One shaft carries the rotor and propeller of an oil-filled underwater thruster. It turns at 700 rpm, with a peak torque of 3.85 N m and 150 N of thrust in either direction.

Take the inboard face of the first bearing as zero:
- ball bearings, 15 mm bore, at 0 to 9 and 74 to 83 mm, pressed on
- rotor, 18.04 mm bore, bonded on, 18 to 68 mm
- lip seal for a 15 mm shaft, 84.5 to 91.5 mm
- propeller hub, 15.3 mm bore, 94.5 to 124.5 mm, with a slot in its inboard face for a 4 by 26 mm cross pin centred at 97.5 mm
- an M12 washer of 2.5 mm and a locking nut of 13.8 mm behind the hub

The outboard end stands in sea water. Ten are needed each year.

Part of the shaft is always wet and a rubber lip runs on it, so it is 316 stainless, turned, then ground where the bearings and seal sit.

A collar of 18 mm runs from 9 to 74 mm. It carries the rotor, and its two ends are the bearings' shoulders, so no spacers are needed. The journals are 15.01 mm, a light press in the rings. If the shaft kept this size further out, the outboard bearing would have to be pressed across the seal's track and could score it, and a scored track leaks. So from 83 mm outboard it is ground to 14.98 mm, +0/−0.02 mm; the ring, whose bore is at least 14.992 mm, then slides freely as far as its seat.

The pin hole is reamed to 3.98 mm so the pin stays put. It is the weakest place in torsion: 3,850 / (π × 15³ / 16 − 4 × 15² / 6) = 7.5 MPa, which is low. The pin also takes the thrust ahead.

Astern thrust goes through the nut. Before the M12 thread an undercut leaves 9.55 mm, or 72 mm², so 150 N gives 2 MPa. The shaft ends at 143.1 mm, 2.3 mm beyond the nut, so the locking ring is fully engaged.

CAD program (build123d, mm):

```python
"""Stern shaft. z runs outboard; the inboard face of the first bearing, the brief's zero, is at z = 13."""

import math
from typing import NamedTuple
from build123d import *

BASE = (Align.CENTER, Align.CENTER, Align.MIN)
PITCH = {2: 0.4, 3: 0.5, 4: 0.7, 5: 0.8, 6: 1.0, 8: 1.25, 10: 1.5, 12: 1.75, 14: 2.0}  # ISO 261 coarse
CLEAR = {2: 2.4, 3: 3.4, 4: 4.5, 5: 5.5, 6: 6.6, 8: 9, 12: 13}  # ISO 273 medium, but fine for M12
WASHER_T = 1.6  # ISO 7089 M6 and M8
PRESS, RING_FIT = 0.02, 0.01  # interference of pins, and of the inner rings on the propeller shafts
TRACK_PLAY = 0.02  # outboard of its bearings the shaft is this much under size, so that the ring slides over the seal's track


def sin(angle):
    return math.sin(math.radians(angle))


def cos(angle):
    return math.cos(math.radians(angle))


def tan(angle):
    return math.tan(math.radians(angle))


def around(r, angles):
    return [(r * cos(a), r * sin(a)) for a in angles]


class Holes(NamedTuple):
    """Holes of one size. spots: each mouth and the way in. kind: through, blind, flat, ream, tap or blind tap."""
    spots: list
    d: float
    depth: float
    kind: str = "through"
    sink: float = 0
    pitch: float = 0

    @property
    def lead(self):
        return self.pitch or PITCH[self.d]

    @property
    def core(self):
        return round((self.d - self.lead) * 10 + 0.01) / 10 if self.d != 8 else 6.8


def radial(r, z, angles):
    return [(Vector(r * cos(a), r * sin(a), z), Vector(-cos(a), -sin(a), 0)) for a in angles]


def drill(*tables):
    """Cuts holes into the part that is being built. Threads are plain, at the major diameter."""
    for h in tables:
        with Locations(*[Plane(origin=at, z_dir=along) for at, along in h.spots]):
            Cylinder(h.d / 2, h.depth, align=BASE, mode=Mode.SUBTRACT)
            if h.kind in ("blind", "blind tap"):
                r, end = (h.core / 2, h.depth + 2 * h.lead) if h.kind == "blind tap" else (h.d / 2, h.depth)
                Cylinder(r, end, align=BASE, mode=Mode.SUBTRACT)
                with Locations((0, 0, end)):
                    Cone(r, 0, r / tan(59), align=BASE, mode=Mode.SUBTRACT)
            if h.sink:
                Cone(h.sink / 2, 0, h.sink / 2, align=BASE, mode=Mode.SUBTRACT)


def outline(points, plane=Plane.XY):
    """A sketch through (x, y) or (x, y, corner radius)."""
    with BuildSketch() as sketch:
        with BuildLine():
            Polyline([p[:2] for p in points], close=True)
        make_face()
        for p in points:
            if len(p) > 2:
                fillet(sketch.vertices().sort_by_distance((*p[:2], 0))[0], p[2])
    face = sketch.face()
    return plane * (face if face.normal_at().Z > 0 else -face)


def turned(profile):
    """Adds a body of revolution through (radius, z)."""
    revolve(outline(profile, Plane.XZ), Axis.Z)


class Thruster(NamedTuple):
    pod_d: float
    stator_d: float
    stack: float
    rotor_d: float
    shaft_d: float
    collar_d: float
    bearing: tuple  # outside, width, inner ring
    seal_d: float
    spigot: float
    screw: int
    port: tuple  # radius and angle of the cable gland
    nut: int
    pin: tuple
    hub: tuple
    prop_d: float
    prop_pitch: float

    @property
    def stack_z(self):
        return self.spigot + 4 + WINDING

    @property
    def bearing_z(self):
        return self.stack_z + self.stack + WINDING + 1

    @property
    def seal_z(self):
        return self.bearing_z + self.bearing[1] + SEAL_WEB

    @property
    def nose_z(self):
        return self.seal_z + SEAL_W + 1

    @property
    def hub_z(self):
        return self.nose_z + 2

    @property
    def nut_z(self):
        return self.hub_z + self.hub[1]

    @property
    def screw_z(self):
        return self.screw + 1

    @property
    def relief_z(self):
        return self.screw_z + CLEAR[self.screw] / 2 + 0.75

    @property
    def groove_z(self):
        return self.spigot - 7

    def on_cap(self, turn):
        """A place on the cap, so many degrees on from the gland."""
        return around(self.port[0], [self.port[1] + turn])


WINDING = 5
SEAL_W = 7
SEAL_WEB = 1.5  # between the outboard bearing and the seal, which is changed with only the propeller and its pin off
LARGE = Thruster(90, 80, 50, 50, 15, 18, (32, 9, 20.4), 28, 22, 6, (26, 180), 12, (4, 26), (56, 30), 256, 170)


def shaft_profile(t):
    r, c, end, start = (t.shaft_d + RING_FIT) / 2, t.collar_d / 2, t.nut_z + WASHER_T + t.nut + 5, t.spigot - t.bearing[1]
    root, relief = t.nut / 2 - 0.7 * PITCH[t.nut], t.nut_z + 2
    track, seat_end = (t.shaft_d - TRACK_PLAY) / 2, t.bearing_z + t.bearing[1]
    return [(0, start), (r - 0.5, start), (r, start + 0.5), (r, t.spigot), (c - 0.3, t.spigot), (c, t.spigot + 0.3), (c, t.bearing_z - 0.3), (c - 0.3, t.bearing_z), (r, t.bearing_z),
            (r, seat_end - 0.3), (track, seat_end), (track, t.nut_z - 2), (track - 0.4, t.nut_z - 1), (root, t.nut_z - 1), (root, relief), (t.nut / 2, relief), (t.nut / 2, end - 1), (t.nut / 2 - 1, end), (0, end)]


def shaft_holes(t):
    return [Holes(radial(t.shaft_d / 2 + 0.5, t.hub_z + t.pin[0] / 2 + 1, [0]), t.pin[0] - PRESS, t.shaft_d + 1, "ream")]


t = LARGE

with BuildPart() as part:
    turned(shaft_profile(t))
    drill(*shaft_holes(t))

result = part.part
```
